A technician frees a server power supply by pushing a spring leaf sideways with the thumb. This part is the thumb piece on the leaf's end.

- Leaf end: hardened steel, 0.91 mm thick, 11 mm wide, 9 mm long, with a 3 mm hole 4.5 mm from its root. Behind the root the leaf widens to 18 mm.
- Thumb force: 10 N, toward the mains inlet, and the part must never slip off the leaf.
- Interlock: the side of a fitted mains plug lies 9.4 mm from the leaf's middle plane. The part must meet it before moving 5 mm.
- Outward, there is 6.8 mm from the leaf's middle plane to the side of the case.
- Easy to find by colour and touch.
- Flame class V-0, indoor air.
- 200,000 a year.

I mould PC-ABS V0 straight over the leaf's end. The plastic fills the 3 mm hole and locks there, so there is no fastener to loosen.

The body is 19 × 15 × 4.4 mm, which leaves about 1.7 mm of plastic on each face of the steel and 2 mm at its edges. Beyond the steel the section would be solid, so I core it from the inner side and leave 2.3 mm.

The interlock needs a rib. The plain inner face lies 2.2 mm from the leaf's middle plane, so it would travel 7.2 mm before meeting the plug, and the latch would already be free. A rib 4 mm high meets the plug after 3.2 mm. It tapers from 1.6 to 1.2 mm so that it leaves the mould.

Four low ridges on the outer face give the thumb its grip. The mould parts at the middle plane, with 2° of draft each way. The plastic is orange.

CAD program (FreeCAD, mm):

```python
"""Release tab."""

import math

import FreeCAD as App
import Part
from FreeCAD import Vector

LEAF_T = 0.91
TAB_L, TAB_H, TAB_T, TANG_L, TANG_W, TANG_HOLE = 19, 15, 4.4, 9, 11, 3
RIB_H, RIB_T, RIB_X = 4, (1.6, 1.2), (-15, -7.5)  # a fitted mains plug stops this rib before the catch is free


def tab_insert():
    """The tab is moulded over the leaf's tang, and keyed through its hole."""
    tang = Part.makeBox(TANG_L + 1, LEAF_T, TANG_W, Vector(-TANG_L, -LEAF_T / 2, -TANG_W / 2))
    hole = Part.makeCylinder(TANG_HOLE / 2, LEAF_T, Vector(-TANG_L / 2, -LEAF_T / 2, 0), Vector(0, 1, 0))
    return tang.cut(hole)


def outline(corners, y):
    """Closed wire at y through corners (x, z, radius, start angle, end angle); radius 0 is a sharp corner."""
    edges = []
    ends = []
    for x, z, r, a1, a2 in corners:
        start, mid, end = [
            Vector(x + r * math.cos(math.radians(a)), y, z + r * math.sin(math.radians(a)))
            for a in (a1, (a1 + a2) / 2, a2)
        ]
        if ends:
            edges.append(Part.LineSegment(ends[-1][1], start).toShape())
        if r > 0:
            edges.append(Part.Arc(start, mid, end).toShape())
        ends.append((start, end))
    edges.append(Part.LineSegment(ends[-1][1], ends[0][0]).toShape())
    return Part.Wire(edges)


def drafted(corners, y, height, taper):
    """Solid from y to y + height; corners(d) gives the profile drawn in by d."""
    inset = abs(height) * math.tan(math.radians(taper))
    return Part.makeLoft([outline(corners(0), y), outline(corners(inset), y + height)], True, True)


def tab_corners(d):
    x, z = 4 - TAB_L, TAB_H / 2 - 4
    return [
        (x, -z, 4 - d, 180, 270),
        (-d, d - TAB_H / 2, 0, 0, 0),
        (-d, TAB_H / 2 - d, 0, 0, 0),
        (x, z, 4 - d, 90, 180),
    ]


def core_corners(d):
    x, dx, z, r = 4.9 - TAB_L, 6.2 / 2 - 2.2, (TAB_H - 3.6) / 2 - 2.2, 2.2 - d
    return [
        (x - dx, -z, r, 180, 270),
        (x + dx, -z, r, 270, 360),
        (x + dx, z, r, 0, 90),
        (x - dx, z, r, 90, 180),
    ]


def grip(x):
    z = (TAB_H - 5 - 1.4) / 2

    def corners(d):
        return [(x, -z, 0.7 - d, 180, 360), (x, z, 0.7 - d, 0, 180)]

    return drafted(corners, TAB_T / 2, 0.6, 15)


def rib_section(x1, x2, t, y):
    return Part.makePolygon([
        Vector(x1, y, -t / 2),
        Vector(x2, y, -t / 2),
        Vector(x2, y, t / 2),
        Vector(x1, y, t / 2),
        Vector(x1, y, -t / 2),
    ])


leaf = tab_insert()

half = drafted(tab_corners, 0, -TAB_T / 2, 2)
tab = half.fuse(half.mirror(Vector(0, 0, 0), Vector(0, 1, 0))).removeSplitter()

grips = [grip(-TAB_L / 2 + (i - 1.5) * 3.5) for i in range(4)]

# cored out
core = drafted(core_corners, -TAB_T / 2, 2.1, 3)

rib = Part.makeLoft(
    [
        rib_section(1 - TAB_L, -1, RIB_T[0], 0),
        rib_section(RIB_X[0], RIB_X[1], RIB_T[1], -TAB_T / 2 - RIB_H),
    ],
    True,
)

result = tab.multiFuse(grips).cut(core).fuse(rib).cut(leaf).removeSplitter()
Part.show(result)
```
